We need the trim ring round the camera lens of an indoor pet robot, 40,000 a year. It sits in a dark window and hides the lens's edge.

Take the floor of the window's round seat as zero, outward positive. The seat is 15.0 mm across, with a 13.4 mm hole through its floor. The window's curved face stands 0.9 to 1.1 mm above the floor at the seat's edge, and the ring should look flush with it. The window is 0.6 mm thick under the floor at its thinnest.

The lens is 10 mm across, on the same axis. Its domed glass is 5.6 mm across, with its middle at −0.9 and its edge at −1.6. It sees 120° and must not be cut off. The window lifts away from the lens for repair, so don't touch it. A cat may lick or paw the ring.

The ring has to hide a 10 mm lens edge without entering its view, so the bore is 9.6 mm and covers 0.2 mm all round. From the bore the front face flares straight outward, from 9.6 mm across at −0.5 to 14.8 mm at the front. A ray at 60° outward from the edge of the glass is 2.8 + 1.1 × tan 60° = 4.7 mm off axis where the flare starts and 2.8 + 2.6 × tan 60° = 7.3 mm at the front, so the flare clears it by 0.1 mm at both ends. A bore that ran straight to 0.2 mm above the floor would cut into the view by 1.1 mm, as the ray is 5.9 mm off axis there. Behind the flare the bore is straight for 0.2 mm, or it would end in a feather edge that ABS doesn't fill cleanly.

A 14.8 mm flange, 1 mm thick at its rim, fills the seat with 0.1 mm of play a side and ends level with the curved window to about 0.1 mm. Behind it a 13.2 mm spigot centres the ring in the hole. The spigot is 0.7 mm deep, to make room for the bore's straight part. That leaves only 0.2 mm to the lens, which must be checked on the first assembled robots.

It is moulded in black ABS, which keeps stray reflections down and can be glued. The mould parts at the shoulder, and the gate goes on the back, where its mark can't be seen.

CAD program (CadQuery, mm):

```python
"""Lens surround. Built along the lens's axis, with +z outward; the floor of the window's seat, the brief's zero, is at z = 46.3."""

import cadquery as cq

SURROUND_D, SURROUND_BORE, SURROUND_FRONT = 14.8, 9.6, 47.3
SURROUND_SEAT, SURROUND_SPIGOT_D, SURROUND_BACK = 46.3, 13.2, 45.6
SURROUND_LIP = 0.2  # the bore is straight over this; from there the flare clears the lens's view of 120 degrees

r, bore, spigot = SURROUND_D / 2, SURROUND_BORE / 2, SURROUND_SPIGOT_D / 2
surround = (
    cq.Workplane("XZ")
    .polyline([
        (bore, SURROUND_BACK), (spigot - 0.2, SURROUND_BACK), (spigot, SURROUND_BACK + 0.2), (spigot, SURROUND_SEAT), (r, SURROUND_SEAT),
        (r, SURROUND_FRONT), (bore, SURROUND_BACK + SURROUND_LIP),
    ])
    .close()
    .revolve(360, (0, 0, 0), (0, 1, 0))
)

result = surround
```
